The 10 kV winding of a voltage transformer is two coils side by side, joined at their innermost turns. This part lies under both, links them, and smooths the electric field toward earthed metal.

- It is laid on a cast epoxy former of 49 mm radius, which will be shaped to suit its edges.
- The coils are each 43 mm long, 8 mm apart, and symmetrical about the middle. They are wound directly on it, so it must be smooth and add no more than 1 mm under them.
- Earthed surfaces: a cylinder of 42 mm radius inside, and wrapped core legs 60.5 mm from the middle at each end. Keep at least 9 mm to the legs. The finished coils are cast into the transformer's epoxy body, and its resin fills the gaps to these surfaces.
- 42 kV for a minute to earth, and a 75 kV impulse.
- Flux through the bore induces 0.56 V in a closed turn.
- Yearly need: 3,000.

The two jobs want different thicknesses: thin under the wire, fat and round at the edges. One turn of copper foil between papers gives 0.5 mm under the coils. At each edge the foil is rolled round a cord into a 4 mm bead, because a bare foil edge facing the core leg would start discharges.

The coils fill 43 + 8 + 43 = 94 mm. The beads sit just outside that, and the whole is 102 mm long. That leaves 9.5 mm to each leg, an average of 42 / 9.5 = 4.4 kV/mm at test. The beads stand outward only, so the bore stays a plain cylinder of 49 mm radius facing the earthed one.

The foil's lapped ends are parted by film, which keeps it from being a shorted turn. Semiconducting crepe beds it on the former and covers the beads.

The part in build123d (millimetres):

```python
"""Inner shield."""

from collections import namedtuple
from build123d import *

SECTION_L = 43
SECTION_GAP = 8
Layer = namedtuple("Layer", "r build length")
SHIELD_BEAD = 4
TUBE = Layer(34.5, 1, 116)
INNER_SECONDARY = Layer(TUBE.r + TUBE.build, 2.5, 108)
BARRIER = Layer(INNER_SECONDARY.r + INNER_SECONDARY.build, 0.5, TUBE.length)
OUTER_SECONDARY = Layer(BARRIER.r + BARRIER.build, INNER_SECONDARY.build, INNER_SECONDARY.length)
SCREEN = Layer(OUTER_SECONDARY.r + OUTER_SECONDARY.build, 1, TUBE.length)
GAP = Layer(SCREEN.r + SCREEN.build, 4, 114)  # the body's resin fills it; with the former it is the main insulation
FORMER = Layer(GAP.r + GAP.build, 3, GAP.length)
INNER_SHIELD = Layer(FORMER.r + FORMER.build, 0.5, SECTION_GAP + 2 * (SECTION_L + SHIELD_BEAD))
layer = INNER_SHIELD
bead = SHIELD_BEAD

with BuildPart() as ring:
    with BuildSketch(Plane.YZ) as section:
        with Locations((layer.r + bead / 2, 0)):
            SlotOverall(layer.length, bead, rotation=90)
        if bead > layer.build:
            with Locations((layer.r + layer.build + bead / 2, 0)):
                Rectangle(bead, layer.length - 2 * bead, mode=Mode.SUBTRACT)
            fillet(section.vertices().group_by(Axis.X)[-1].sort_by(Axis.Y)[1:3], layer.build)
    revolve(axis=Axis.Z)

result = ring.part
```
